Underneath a table tennis ball launcher, this part closes the hollow base, hides the leg screws and helps to clamp the three legs. Heights are from the table, radii from the centre.
- Opening: round, 154.5 mm across at height 2, narrowing to 152.6 mm at height 4. Nothing may hang below height 2.
- Legs at 0, 120 and 240° run inward to radius 34. Their lower edges lie at height 4.2.
- Between the legs, the undersides of the base's grooves hang down to height 8, from radius 63 outward.
- Each leg is a channel, open below and about 22 mm wide inside. In it, at radius 43, is a 2 mm thick screw seat with its underside at height 18.
- One ST2.9 × 13 screw per leg goes up through this part and that seat into the base. It needs about 9 mm of grip there, and its head must not touch the table.
- Indoor use, 20,000 a year.

The screws have to clamp at height 18, far above the plate, so the cover is a flat disc with three tall hollow bosses. It is moulded in ABS: the cavity forms the underside and the screw wells, the core the ribs.

- **Disc:** 2 mm thick, flush with the base's rim. Its edge tapers from 153.8 to 151.8 mm across, about 0.4 mm clear all round.
- **Bosses:** each rises inside its leg's channel to the seat at 18. A 6.4 mm well takes the screw's head up to 16, leaving a 2 mm floor. The 13 mm screw passes 2 mm of cover and 2 mm of leg, so 9 mm grips the base.
- **Ribs:** three, 1.2 mm thick and 4 mm high, run from the centre midway between the legs, where there is room above the plate. They end at radius 60, about 3 mm short of the base's grooves.

The model, in CadQuery:

```python
"""Base cover."""

import math
import cadquery as cq

WALL = 2
RIB = 1.2
DRAFT = 0.7
CLEAR = 3.2
WELL = 6.4
BASE_Z = 2
LEGS = (0, 120, 240)
COVER_SCREW_R = 43
LEG_SEAT_Z = 20


def tan(degrees):
    return math.tan(math.radians(degrees))


def polar(r, bearing):
    return r * math.sin(math.radians(bearing)), -r * math.cos(math.radians(bearing))


def post(at, root, tip, d, draft=DRAFT):
    """A drafted round boss, or the pin that cores a hole: d across at height tip."""
    height = tip - root
    return (
        cq.Workplane("XY", origin=(at[0], at[1], root))
        .circle(d / 2 + height * tan(draft))
        .extrude(height, taper=draft)
    )


def bar(r0, r1, root, tip, width, bearing=0):
    """A drafted rib along a radius, as wide as width at its tip."""
    height = tip - root
    return (
        cq.Workplane("XY", origin=(0, -(r0 + r1) / 2, root))
        .rect(width + 2 * height * tan(DRAFT), r1 - r0)
        .extrude(height, taper=DRAFT)
        .rotate((0, 0, 0), (0, 0, 1), bearing)
    )


seat = LEG_SEAT_Z - WALL
cover = (
    cq.Workplane("XZ")
    .polyline([(0, BASE_Z), (76.9, BASE_Z), (75.9, BASE_Z + WALL), (0, BASE_Z + WALL)])
    .close()
    .revolve(360, (0, 0, 0), (0, 1, 0))
)
for a in LEGS:
    cover = cover.union(bar(0, 60, BASE_Z + 1, BASE_Z + 6, RIB, a + 60))
for a in LEGS:
    at = polar(COVER_SCREW_R, a)
    cover = (
        cover.union(post(at, BASE_Z, seat, WELL + 3))
        .cut(post(at, BASE_Z, seat - WALL, WELL))
        .cut(post(at, BASE_Z, seat, CLEAR, 0))
    )

result = cover
```
